The base is the fixed part of a small outrunner motor that turns at 69,000 rpm. Its datum is the mounting face on the shaft axis, with heights toward the propeller.

It bolts to a flat seat by four M1.6 screws on an 8.5 mm circle, which reach 1.8 mm past the face. Three round pilots on the seat, 3.9 mm in diameter and 0.7 high, stand 5.16 mm from the axis, midway between screws. The motor leads leave through the fourth gap.

Two bearings, 4 mm outside and 2 mm wide, occupy heights 0 to 2 and 5.4 to 7.4. The stator has a 5.24 mm bore and runs from 3.3 to 6.3; its coils reach down to 2.35. The bell, 13.6 mm across, turns above height 2.4.

Peak torque is 7 mN m and thrust 1.2 N; the rotor adds 0.5 N in a bump. Keep it light: 12,000 a year.

At this speed the two bearings must share an axis, so both seats and the stator's seat are turned in one chucking, the lower one with a back-boring tool passed through the bore. 6061 aluminium cuts cleanly, is light and carries heat from the stator. The cross is milled afterwards.

The tube is 5.2 mm outside, which leaves 0.6 mm around the upper bearing. The seats press by 0.01 mm, with a lead-in at the mouth and an undercut at the shoulder so that the bearing sits flat. A 3.2 mm bore between them leaves the shoulders. A 5.8 mm collar stops the stator at height 3.3.

The foot is a cross with arms 3.3 mm wide, cut away where no screw needs metal. Its R2 blends fit the 3.9 mm pilots with 0.05 mm of play and leave the fourth gap open for leads. It is 1.8 mm thick, matching the screws' reach, which gives five turns of thread. It also stays 0.55 mm below the coils.

The part in build123d (millimetres):

```python
"""Motor base."""

from functools import cache
from build123d import *

BOLT_R = 4.25
BOLT_D = 1.6
BASE_T, BASE_LOBE, BASE_BLEND = 1.8, 3.3, 2  # as thick as its screws reach
TUBE_D, TUBE_BORE, TUBE_END, COLLAR_D = 5.2, 3.2, 7.4, 5.8
BEARING_D = 4
BEARING_W = 2
LEAD_IN, BREAK = 0.3, 0.15  # length of a lead-in, and a broken edge
RELIEF_W, RELIEF_D = 0.5, 4.15  # undercut at each bearing's shoulder
STATOR_Z = 3.3
BEARING_PRESS = 0.01
FROM_BELOW = (Align.CENTER, Align.CENTER, Align.MIN)


def turned(*profile):
    """A solid of revolution about z through points (radius, z)."""
    with BuildPart() as body:
        with BuildSketch(Plane.XZ):
            Polygon(*profile, align=None)
        revolve(axis=Axis.Z)
    return body.part


@cache
def base_outline():
    with BuildSketch() as cross:
        for angle in (0, 90):
            SlotCenterToCenter(2 * BOLT_R, BASE_LOBE, rotation=angle)
        fillet(cross.vertices().group_by(lambda v: round(Vector(v).length, 3))[0], BASE_BLEND)
    return cross.sketch


def bearing_seat(flare):
    """The room for a bearing, from its mouth at z = 0: a lead-in, the press fit, and an undercut at the shoulder."""
    r, land = (BEARING_D - BEARING_PRESS) / 2, BEARING_W - RELIEF_W
    return turned((0, 0), (r + flare, 0), (r, LEAD_IN), (r, land), (RELIEF_D / 2, land), (RELIEF_D / 2, BEARING_W), (0, BEARING_W))


with BuildPart() as base:
    extrude(base_outline(), BASE_T)
    Cylinder(COLLAR_D / 2, STATOR_Z, align=FROM_BELOW)
    Cylinder(TUBE_D / 2, TUBE_END, align=FROM_BELOW)
    chamfer(base.edges().sort_by(Axis.Z)[-1], BREAK)
    Hole(TUBE_BORE / 2)
    add([bearing_seat(LEAD_IN), Pos(0, 0, TUBE_END) * Rot(180, 0, 0) * bearing_seat(BREAK)], mode=Mode.SUBTRACT)
    with PolarLocations(BOLT_R, 4):
        Hole(BOLT_D / 2)

result = base.part
```
